A door latch is held in sheet metal by a threaded barrel, with a flange outside and this nut behind.

1. The barrel's thread is M22 × 1.5. It runs from 2 mm to 11.5 mm behind the door's outer face; above it the barrel is plain, at the full Ø21.9.
2. Four flats, 20 mm across, interrupt the thread, so it holds only on the corners between them.
3. The door is 0.8 to 5 mm thick, with a 22.5 mm hole that has four flats, 20.2 mm across, to keep the barrel from turning.
4. A cam turns 17 mm behind the outer face, and the nut must stay in front of it.
5. A 200 N pull on the handle can reach the nut through the barrel.
6. It is fitted by spanner and sees damp and road spray.
7. 100,000 are needed a year.

The hard case is the thin door: the thread starts 2 mm behind the outer face, so a plain nut would stop there and leave a 0.8 mm sheet loose. A recess 1.5 mm deep on the door's side passes over the plain stretch, and the nut closes to 0.5 mm.

That leaves 3.5 mm of thread, or 2.3 turns. Even with less than half the circle in contact, 200 N gives under 5 MPa in shear.

The hexagon is 27 mm across flats and 5 mm thick, so a ring almost 2 mm wide bears on the sheet outside the hole. On a 5 mm door the nut ends at 10 mm, well clear of the cam.

It is die-cast in zinc, tapped, tumbled and chromed. The flats lean 1° to leave the die, and both mouths of the thread are chamfered to start it easily.

The model, in CadQuery:

```python
"""Nut. The origin is on its axis at half its height; z points toward the door, so the recess is on top."""

import math
import cadquery as cq

DRAFT = 1
THREAD_D = 22
RUN_OUT = 2  # the thread ends so far under the flange, and leaves full corners in the door
NUT_AF = 27
NUT_H = 5
NUT_RECESS = RUN_OUT - 0.5  # passes over the run-out, so that the nut closes on thin sheet


def tan(degrees):
    return math.tan(math.radians(degrees))


def turned(*outline):
    """Revolves an outline of (radius, z) about the z axis."""
    return cq.Workplane("XZ").polyline(outline).close().revolve(360, (0, 0, 0), (0, 1, 0))


bore = THREAD_D

corner, mouth, face = NUT_AF / math.sqrt(3), THREAD_D / 2 + 0.2, NUT_H / 2
lead, rim = (mouth - bore / 2) * tan(30), [(NUT_AF / 2 - 0.3, face), (corner + 0.3, face - 0.4)]
nut = (
    cq.Workplane("XY")
    .polygon(6, 2 * corner)
    .extrude(face, both=True, taper=DRAFT)
    .intersect(
        turned((bore / 2, face - NUT_RECESS - lead), (mouth, face - NUT_RECESS), (mouth + 0.1, face), *rim,
               *[(r, -z) for r, z in reversed(rim)], (mouth, -face), (bore / 2, lead - face))
    )
)

result = nut
```
